Hanging under a gripper's carrier plate, this piece holds one end of the shaft on which a fork swings. The carrier's underside is 93 mm above the shaft's axis and reaches 110 mm to one side of it and 160 mm to the other; the 30 mm shaft steps down to 25 mm for a sealed ball bearing of 25 x 47 x 12 mm, which has to be flush with the outer face, since the fork's arm turns just 4 mm beyond. Expect 1.1 kN at the bearing, mostly level and across the shaft, with cement dust everywhere. Each gripper has four positions, left and right, so 1,200 a year.

Four positions call for one symmetric part. I cut the outline by laser from 20 mm plate of 6061-T6, light because it moves with the gripper, and then machine the seat and threads. The laser leaves 2 mm on the top edge, which I mill square to the faces: the plate hangs from that edge, and as cut it is too rough and slanted to hold the bearing true.

The thickness comes from the bearing: a 12 mm seat leaves an 8 mm lip behind it. The 39 mm hole in that lip lets the 30 mm shaft pass. The seat is bored 0.03 mm under the bearing's size, so the outer ring can't creep.

The plate is 136 mm wide at the top and tapers to a rounded foot 42 mm below the axis. Two M8 threads in its top edge stand 92 mm apart. A level pull of 1.1 kN, 93 mm below them, loads one screw with about 1.1 kN, which 20 mm of thread in aluminium holds easily.

CAD program (build123d, mm):

```python
"""End plate, lying flat: the origin is on the shaft's axis in the inner face, y points up to the carrier and z outward along the shaft."""

from build123d import *

PITCH = {3: 0.5, 4: 0.7, 5: 0.8, 6: 1, 8: 1.25, 10: 1.5, 12: 1.75, 16: 2, 20: 2.5}
UP = (0, 0, 1)
FAR = (0, 1, 0)
AHEAD = (1, 0, 0)
BALL_GRIP = 0.03
ADAPTER = (340, 280, 20)
RISER = 40
BEAM_HIGH = 80
BEAM_TOP = -ADAPTER[2] - RISER
CARRIER_TOP = BEAM_TOP - BEAM_HIGH
CARRIER_HALF = 178
CARRIER_THICK = 12
PLATE_THICK = 20
CARRIER_UNDER = CARRIER_TOP - CARRIER_THICK
FORK_AXIS = Vector(270, 0, -245)
FORK_BEARING = (25, 47, 12)


def facing(point, way=UP):
    """A place whose z points that way."""
    return Plane(point, x_dir=FAR if abs(way[0]) > 0.9 else AHEAD, z_dir=way).location


def spots(points, way=UP):
    return [facing(p, way) for p in points]


def spun(points, rounds=()):
    """An outline of (radius, z) revolved about z; rounds: (corner, radius)."""
    with BuildPart() as part:
        with BuildSketch(Plane.XZ) as section:
            Polygon(*points, align=None)
            for corner, r in rounds:
                fillet(section.vertices().sort_by_distance((*points[corner], 0))[0], r)
        revolve(axis=Axis.Z)
    return part.part


def outline(points, r=0):
    """A polygon with round corners; r is one radius, or one for each corner."""
    with BuildSketch() as sketch:
        turn = sum(a[0] * b[1] - a[1] * b[0] for a, b in zip(points, [*points[1:], points[0]]))
        Polygon(*(points if turn > 0 else points[::-1]), align=None)
        for point, radius in zip(points, r if isinstance(r, tuple) else [r] * len(points)):
            if radius:
                fillet(sketch.vertices().sort_by_distance((*point, 0))[0], radius)
    return sketch.sketch


def cut(places, tool):
    add([p * tool for p in places], mode=Mode.SUBTRACT)


def hole(places, d, depth, above=0):
    """Plain holes, or round faces cleared of their stock."""
    cut(places, Solid.make_cylinder(d / 2, depth + above, Plane((0, 0, -depth))))


def seat(places, d, depth, lead=1):
    """Bores with a lead-in chamfer."""
    cut(places, spun([(0, -depth), (d / 2, -depth), (d / 2, -lead), (d / 2 + lead, 0), (0, 0)]))


def tapped(places, m, depth):
    """Blind threads, drilled three pitches deeper."""
    core, deep = round(m - PITCH[m] + 0.01, 1) / 2, depth + 3 * PITCH[m]
    cut(places, spun([(0, -deep), (core, -deep), (core, -depth), (m / 2, -depth), (m / 2, 0), (0, 0)]))


END_PLATE_HALF, END_PLATE_Y = 68, CARRIER_HALF - PLATE_THICK / 2
END_PLATE_SCREWS = [(x, y) for y in (-END_PLATE_Y, END_PLATE_Y) for x in (FORK_AXIS.X - 46, FORK_AXIS.X + 46)]
END_PLATE_HOLE = 39
END_PLATE_TAPS = spots([(x - FORK_AXIS.X, CARRIER_UNDER - FORK_AXIS.Z, PLATE_THICK / 2) for x, _ in END_PLATE_SCREWS[:2]], FAR)


def end_plate_outline(stock=0):
    """About the fork's axis; the plate is symmetric, so it serves both ends. The stock is what the laser leaves on the top edge for milling."""
    half, top = END_PLATE_HALF, CARRIER_UNDER - FORK_AXIS.Z + stock
    return outline([(-half, top), (-half, 58), (-32, -42), (32, -42), (half, 58), (half, top)], (0, 20, 34, 34, 20, 0))


with BuildPart() as plate:
    extrude(end_plate_outline(), PLATE_THICK)
    seat([Pos(0, 0, PLATE_THICK)], FORK_BEARING[1] - BALL_GRIP, FORK_BEARING[2], 0.5)
    hole([Pos(0, 0, PLATE_THICK)], END_PLATE_HOLE, PLATE_THICK)
    tapped(END_PLATE_TAPS, 8, 20)

result = plate.part
```
